- Houses a gripper valve on top of a robot's forearm and swings with it.
- Origin: between the front pair of forearm threads, on their pads. x forward, y left, z up, mm.
- Pads: 32 × 52, M6 threads at x = 0 and −118, y = ±14. The forearm's top is 16 lower.
- Valve: 90 × 32 × 34, 0.23 kg, IP65, seat at (33, 102, 9), M4 screws at x = 8 and 58. It blows its exhaust into the box.
- Supply lines come up beside the forearm at (−125, 106), through a grommet for an 18 hole in a 4 wall.
- Tool conduit leaves forward at (103, 32, 41): flanged gland, M4 at ±20, 36 passage.
- Lid at z = 69: M4 at x = 89 and −237, y = 123 and −35.
- Users want two spare M4 threads on the front.
- Workshop dust and splashes.
- 400 needed yearly.

The box rides on a moving arm, so it should be light, yet it needs seats and threads at several heights. I cast it in A356 over one core, with 4 mm walls, mill it from three sides and powder-coat it.

It is 352 × 184 mm at the rim. It sits off-centre, 136 mm to the left of the pads' middle and 48 mm to the right, because the supply lines come up on the left and enter through the floor.

Metal stands only where screws need it: posts in the corners for the lid, two bosses under the valve, two feet on the pads, and a pad about 7 mm thick at the front. That pad takes the gland's threads and the two spare ones.

The valve's exhaust must get out. Four 6 mm vents do that, and they are in the floor, where splashes from above don't enter and water runs out while the forearm is about level. When it stands upright or leans back, the vents face sideways or up and splashes can get in. The valve is IP65 and stands that, and the water runs out once the forearm is level again. The edges round the floor have a 14 mm radius.

The model, in build123d:

```python
"""Valve box. The origin lies 191 under the brief's: the forearm's pads are at z = 191 here. x and y are the same."""

import math
from typing import NamedTuple
from build123d import *

X, Y, Z, ORIGIN = Vector(1, 0, 0), Vector(0, 1, 0), Vector(0, 0, 1), Vector(0, 0, 0)


class Holes(NamedTuple):
    """Like holes. out points out of the metal; kind is drill, tap, tap through, ream, sink (flat floor), bore, groove (in a bore) or notch (a 90 degree cone)."""
    mouths: list
    out: Vector
    d: float
    depth: float
    kind: str = "drill"
    lead: float = 0  # lead-in chamfer
    cored: float = 0  # diameter that is open before machining


class Recess(NamedTuple):
    """A milled face, pocket or window: all that stands on the outline, from the floor up to the height, is cut away."""
    floor: Plane
    outline: Sketch
    height: float


def facing(at, out, across=None):
    """The plane through a point that looks along out."""
    return Plane(origin=at, x_dir=across or (Y if abs(out.X) > 0.999 else X - out * out.X), z_dir=out)


def spots(plane, *points):
    return [plane.from_local_coords(p) for p in points]


def corners(plane, a, b):
    return spots(plane, (a, b), (-a, b), (-a, -b), (a, -b))


def clearance(tapped, grip, sunk=0.0):
    """The holes of the piece that is screwed onto tapped holes, and their counterbores if the heads are sunk."""
    holes = [Holes([Vector(p) + tapped.out * grip for p in tapped.mouths], tapped.out, CLEARANCE[tapped.d], grip)]
    if sunk:
        holes.insert(0, Holes([Vector(p) + tapped.out * (grip + sunk) for p in tapped.mouths], tapped.out, COUNTERBORE[tapped.d], sunk, "sink"))
    return holes


def from_behind(holes):
    return holes._replace(mouths=[Vector(p) - holes.out * holes.depth for p in holes.mouths], out=-holes.out)


PITCH = {3: 0.5, 4: 0.7, 5: 0.8, 6: 1.0, 8: 1.25, 10: 1.5, 12: 1.75, 16: 2.0}
TAP_DRILL = {3: 2.5, 4: 3.3, 5: 4.2, 6: 5.0, 8: 6.8, 10: 8.5, 12: 10.2}
CLEARANCE = {3: 3.4, 4: 4.5, 5: 5.5, 6: 6.6, 8: 9, 10: 11, 16: 17.5}
COUNTERBORE = {3: 6.5, 4: 8, 5: 10, 6: 11, 8: 15}
STOCK = 3  # on cast faces that are machined
DRAFT, PRINT_LENGTH = 2, 20
BOX_FLOOR = 191
PEDESTAL_X = (0, -118)
VALVE_BOX_TAPS = Holes([(x, y, BOX_FLOOR) for x in PEDESTAL_X for y in (-14, 14)], Z, 6, 12, "tap")
VALVE_BOX, VALVE_RIM = (352, 184, 26), facing((-74, 44, 260), Z)  # length, width and corner at the rim
VALVE_WALL, VALVE_FEET, VALVE_BOX_EDGE, VALVE_BOX_GRIP = 4, 2, 14, 6.5
VALVE_ROOM = (VALVE_BOX[0] - 2 * VALVE_WALL, VALVE_BOX[1] - 2 * VALVE_WALL, VALVE_BOX[2] - VALVE_WALL)
VALVE_OPENING, VALVE_FOOT = RectangleRounded(*VALVE_ROOM), (24, 52, 8)
VALVE_LID_SCREWS = (163, 79)
VALVE_POST = 6
VALVE_LID_TAPS = Holes(corners(VALVE_RIM, *VALVE_LID_SCREWS), Z, 4, 10, "tap")
TOOL_GLAND = facing((103, 32, 232), X)
GLAND_PAD, GLAND_WALL = (54, 106, 58), 8  # y, width, height
BOX_INLET = Vector(-125, 106, BOX_FLOOR + VALVE_FEET)
GROMMET_D = 18
INLET_HOLE = Holes([BOX_INLET], -Z, GROMMET_D, VALVE_WALL + 0.5)
BOX_VENTS = Holes([(x, y, BOX_INLET.Z) for x, y in ((-210, -10), (-210, 100), (60, -20), (-70, 100))], -Z, 6, VALVE_WALL + 0.5)  # let the valve's exhaust out
VALVE_SEAT = facing((33, 102, BOX_FLOOR + 9), Z, -Y)
VALVE = (32, 90, 34)
VALVE_SCREWS = 50
VALVE_TAPS = Holes(spots(VALVE_SEAT, (0, VALVE_SCREWS / 2), (0, -VALVE_SCREWS / 2)), Z, 4, 7, "tap through")
GLAND_SCREWS = 20


def gland_taps(seat):
    return Holes(corners(seat, GLAND_SCREWS, GLAND_SCREWS), seat.z_dir, 4, GLAND_WALL, "tap through")


SPARE_TAPS = Holes(spots(TOOL_GLAND, (38, -GLAND_SCREWS), (64, -GLAND_SCREWS)), X, 4, GLAND_WALL, "tap through")  # for the user's own equipment; two screws close them
VALVE_BOX_CUTS = [Recess(VALVE_RIM, Rectangle(440, 280), STOCK), Recess(facing(Z * BOX_FLOOR, -Z), Pos(-60, 0) * Rectangle(260, 140), STOCK), Recess(TOOL_GLAND, Rectangle(300, 160), 5),
                  Recess(VALVE_SEAT, RectangleRounded(VALVE[0] + 6, VALVE[1], 11), 2), VALVE_LID_TAPS, VALVE_TAPS, gland_taps(TOOL_GLAND), SPARE_TAPS,
                  clearance(VALVE_BOX_TAPS, VALVE_BOX_GRIP, 2)[0]._replace(d=14), from_behind(clearance(VALVE_BOX_TAPS, VALVE_BOX_GRIP)[0]),
                  INLET_HOLE, BOX_VENTS, Holes([TOOL_GLAND.origin], X, 36, GLAND_WALL + 1, "sink")]


def revolved(profile, at=ORIGIN, axis=Z):
    """A solid of revolution from points (radius, height)."""
    plane = facing(at, axis)
    return Solid.revolve(Face(Wire.make_polygon([plane.from_local_coords((r, 0, h)) for r, h in profile])), 360, Axis(at, axis))


def boss(plane, width, height, corner, reach, back=0.0, draft=DRAFT):
    """A drafted pad that stands on the parting plane, reach to one side and back to the other."""
    slope = 2 * math.tan(math.radians(draft))
    with BuildPart() as pad:
        for level in ([-back] if back else []) + [0, reach]:
            with BuildSketch(plane.offset(level)):
                RectangleRounded(width - slope * abs(level), height - slope * abs(level), corner)
        loft(ruled=True)
    return pad.part


def hole_profile(holes):
    """A hole's half section; blind threads and reamed holes are drilled deeper than they are finished."""
    r, lead = holes.d / 2, holes.lead
    over = 0 if holes.kind in ("sink", "bore", "groove") else 0.4
    if holes.kind == "notch":
        return [(0, over), (r + over, over), (0, -r)]
    profile = [(0, over), *([(r + lead + over, over), (r, -lead)] if lead else [(r, over)]), (r, -holes.depth)]
    if holes.kind in ("tap", "ream"):
        core, more = (TAP_DRILL[holes.d] / 2, 2 * PITCH[holes.d]) if holes.kind == "tap" else (r - 0.1, 1)
        profile += [(core, -holes.depth), (core, -holes.depth - more)]
    return profile + [(0, profile[-1][1])]


def machine(cuts):
    """Cuts holes and recesses out of the part that is being built."""
    for cut in cuts:
        if isinstance(cut, Recess):
            add([Solid.extrude(cut.floor * face, cut.floor.z_dir * cut.height) for face in cut.outline.faces()], mode=Mode.SUBTRACT, clean=False)
        else:
            add([revolved(hole_profile(cut), mouth, cut.out) for mouth in cut.mouths], mode=Mode.SUBTRACT, clean=False)


def core_print(rim, outline):
    """The end of a core, which stands out of a casting's rim and seats in the mould."""
    with BuildPart() as end:
        with BuildSketch(rim):
            add(outline)
        extrude(amount=-PRINT_LENGTH, taper=DRAFT)
    return end.part


def cushion(plane, size, height, edge, draft=DRAFT):
    """A drafted block of (length, width, corner) that stands on the plane, with its far edge rounded."""
    with BuildPart() as block:
        with BuildSketch(plane):
            RectangleRounded(*size)
        extrude(amount=height, taper=draft)
        fillet(block.faces().sort_by(Axis(plane.origin, plane.z_dir))[-1].edges(), edge)
    return block.part


def valve_room(rim, height, edge):
    """The core of one half of the valve box; it leaves a post in each corner for the lid's screws."""
    plane, height = rim.offset(-STOCK), height + STOCK
    with BuildPart() as room:
        add(cushion(plane, VALVE_ROOM, height - VALVE_WALL, edge - VALVE_WALL))
        with BuildSketch(plane):
            with GridLocations(2 * VALVE_LID_SCREWS[0] + 2 * VALVE_POST, 2 * VALVE_LID_SCREWS[1] + 2 * VALVE_POST, 2, 2):
                RectangleRounded(4 * VALVE_POST, 4 * VALVE_POST, VALVE_POST)
        extrude(amount=height, taper=-DRAFT, mode=Mode.SUBTRACT)
        add(core_print(plane, VALVE_OPENING))
    return room.part


def valve_box_skin():
    rim, floor = facing(VALVE_RIM.offset(STOCK).origin, -Z), BOX_FLOOR + VALVE_FEET
    with BuildPart() as box:
        add(cushion(rim, VALVE_BOX, rim.origin.Z - floor, VALVE_BOX_EDGE))
        add([boss(facing((x, 0, floor + 1), -Z), *VALVE_FOOT, VALVE_FEET + STOCK) for x in PEDESTAL_X])
        add(gland_pad())
    return box.part


def gland_pad():
    return boss(facing((TOOL_GLAND.origin.X - 1.5, GLAND_PAD[0], VALVE_RIM.origin.Z + STOCK), -Z), 13, GLAND_PAD[1], 2, GLAND_PAD[2])


def valve_box_core():
    floor = BOX_FLOOR + VALVE_FEET
    with BuildPart() as core:
        add(valve_room(facing(VALVE_RIM.origin, -Z), VALVE_RIM.origin.Z - floor, VALVE_BOX_EDGE))
        add([boss(facing((p.X, p.Y, floor + 1), Z), 16, VALVE[0], 5, p.Z - floor + 1) for p in VALVE_TAPS.mouths], mode=Mode.SUBTRACT)
        add([boss(facing((x, 0, BOX_FLOOR), Z), *VALVE_FOOT, VALVE_BOX_GRIP + 2) for x in PEDESTAL_X], mode=Mode.SUBTRACT)
        add(gland_pad(), mode=Mode.SUBTRACT)
    return core.part


with BuildPart() as box:
    add(valve_box_skin())
    add(valve_box_core(), mode=Mode.SUBTRACT)
    machine(VALVE_BOX_CUTS)

result = box.part
```
